Two cameras look down on the work from inside a machine's roof, and this part carries them both.

- It spans two parallel steel roof tubes, 60 mm high, whose facing sides are 890 mm apart. It is welded between them, and may not stand above them.
- The datum is the middle of the span.
- Each camera hangs on a flat plate against the front of this part. The plates are centred 205 mm left and right of the datum.
- Each plate has two upright slots for M3 screws, 52 mm apart, for setting the camera's height.
- A camera with its lens and plate weighs about 0.25 kg.
- The cameras' aim must not drift; sag should stay below 0.1 mm.
- Screws go in from the front only, since the back can't be reached.
- 200 a year.

Sag and blind fixing decide this one. A 30 x 30 x 3 mm square tube in S235 has a second moment of about 35,000 mm⁴. Even on simple supports, its own weight bends it 0.026 mm over 890 mm and the two cameras add 0.007 mm, so it stays well inside 0.1 mm.

The 3 mm wall is there for the threads as much as for stiffness: it gives an M3 screw one diameter of engagement, so no nuts are needed inside. Four threaded holes lie on the middle of the front face, 179 and 231 mm either side of the datum. The tube is sawn square to 890 mm, which lets both ends butt against the roof tubes for welding. A jig places the holes, because the two cameras take their spacing from them.

The model, in CadQuery:

```python
"""Camera beam."""

import cadquery as cq


def both(half, middle=0):
    return (middle - half, middle + half)


WINDOW_X = 205
CANTILEVER_WIDTH = 30
CANTILEVER_X = 460
CAMERA_BEAM = dict(width=30, high=30, wall=3)
CAMERA_SLOTS = 26


def tube(width, high, wall, length):
    """Hollow section along x, about its middle."""
    outside = cq.Workplane("XY").box(length, width, high).edges("|X").fillet(2 * wall)
    inside = cq.Workplane("XY").box(length, width - 2 * wall, high - 2 * wall).edges("|X").fillet(wall)
    return outside.cut(inside)


beam = tube(**CAMERA_BEAM, length=2 * CANTILEVER_X - CANTILEVER_WIDTH)
beam = (
    beam.copyWorkplane(cq.Workplane("XZ", origin=(0, -CAMERA_BEAM["width"] / 2, 0)))
    .pushPoints([(x, 0) for x in both(CAMERA_SLOTS, -WINDOW_X) + both(CAMERA_SLOTS, WINDOW_X)])
    .hole(3, CAMERA_BEAM["wall"])
)

result = beam
```
